A quadcopter's flight camera hangs between two posts in the nose, with one bracket on each side. The pilot sets its tilt by hand, and it must stay put in flight and through knocks. Measure from the post's axis at half height.

- The post is 3.5 mm in diameter and 14 mm long, between two plates.
- The camera's flat side lies 4.7 mm inward of the axis.
- Its M2 side thread, 2.7 mm deep, lies 5.5 mm behind the axis at half height. The camera turns about this thread.
- The screw is an M2 x 4 button head, 3.8 mm across, and a key must reach it.
- Motor vibration should not pass straight into the picture.
- The camera weighs 1.4 g.
- 8,000 a year, preferably one piece for left and right.

Friction has to hold the tilt and the picture needs damping, so the bracket is soft: moulded TPU, drawn against the camera's side by its screw.

A 2 mm cheek lies flat on the camera. The 4 mm screw passes through it and enters the thread by 2 mm. The cheek runs the full 14 mm between the plates, so they keep the bracket from sliding along the post.

Two sleeves, each 3 mm high, hold the post at top and bottom. Their 3.3 mm bore is 0.2 mm under the post's size, so they grip without a fastener. Between them stays an 8 mm gap for the screw's head and the key.

The shape is the same above and below half height, so a bracket turned over fits the other side. The mould parts at that height, and one slide forms both the gap and the screw hole.

The model, in build123d:

```python
"""Camera bracket. About the middle of its standoff; the same piece serves both sides."""

import math
from build123d import *

POST_X = 11.7
POST_Y = 52
DRAFT = 1
M2_CLEAR = 2.2
POST_H = 14
CAMERA_Y = -46.5
CAMERA_W = 14
SLEEVE_D, SLEEVE_BORE, SLEEVE_H, CHEEK_T, CHEEK_END_Y = 6.2, 3.3, 3, 2, -43.3


def corner(before, at, after):
    """Where the radius at a corner (x, y, radius) starts, passes its middle and ends."""
    here = Vector(at[:2])
    back, on = (Vector(before[:2]) - here).normalized(), (Vector(after[:2]) - here).normalized()
    half = math.radians(back.get_angle(on)) / 2
    reach = at[2] / math.tan(half)
    return here + back * reach, here + (back + on).normalized() * (at[2] / math.sin(half) - at[2]), here + on * reach


def rounded(corners):
    """A face inside corners (x, y, radius)."""
    bends = [corner(corners[k - 1], at, corners[(k + 1) % len(corners)]) for k, at in enumerate(corners)]
    edges = []
    for k, (start, middle, end) in enumerate(bends):
        edges.append(Edge.make_line(bends[k - 1][2], start))
        if corners[k][2]:
            edges.append(Edge.make_three_point_arc(start, middle, end))
    face = Face(Wire(edges))
    return face if face.normal_at().Z > 0 else -face


def bracket_gap(reach):
    """The section of the room between a bracket's two sleeves, from the cheek outward."""
    cheek, gap, opening = CAMERA_W / 2 - POST_X + CHEEK_T, POST_H / 2 - SLEEVE_H, reach * math.tan(math.radians(DRAFT))
    return rounded([(cheek, -gap, 0), (cheek + reach, -gap - opening, 0), (cheek + reach, gap + opening, 0), (cheek, gap, 0)])


inside, end, r = CAMERA_W / 2 - POST_X, CHEEK_END_Y + POST_Y, SLEEVE_D / 2
with BuildPart() as bracket:
    with BuildSketch():
        Circle(r)
        add(rounded([(inside, -1.5, 0.8), (-1, -2.9, 0), (0, r, 0), (inside + CHEEK_T, 4.2, 1), (inside + CHEEK_T, end, 0.8), (inside, end, 0.8)]))
    extrude(amount=POST_H / 2, both=True, taper=0.5)
    with BuildSketch(Plane.XZ):
        add(bracket_gap(SLEEVE_D))
    extrude(amount=end + 1, both=True, mode=Mode.SUBTRACT)
    Hole(SLEEVE_BORE / 2)
    with Locations(Plane.YZ.shift_origin((0, CAMERA_Y + POST_Y, 0))):
        Hole(M2_CLEAR / 2)

result = bracket.part
```
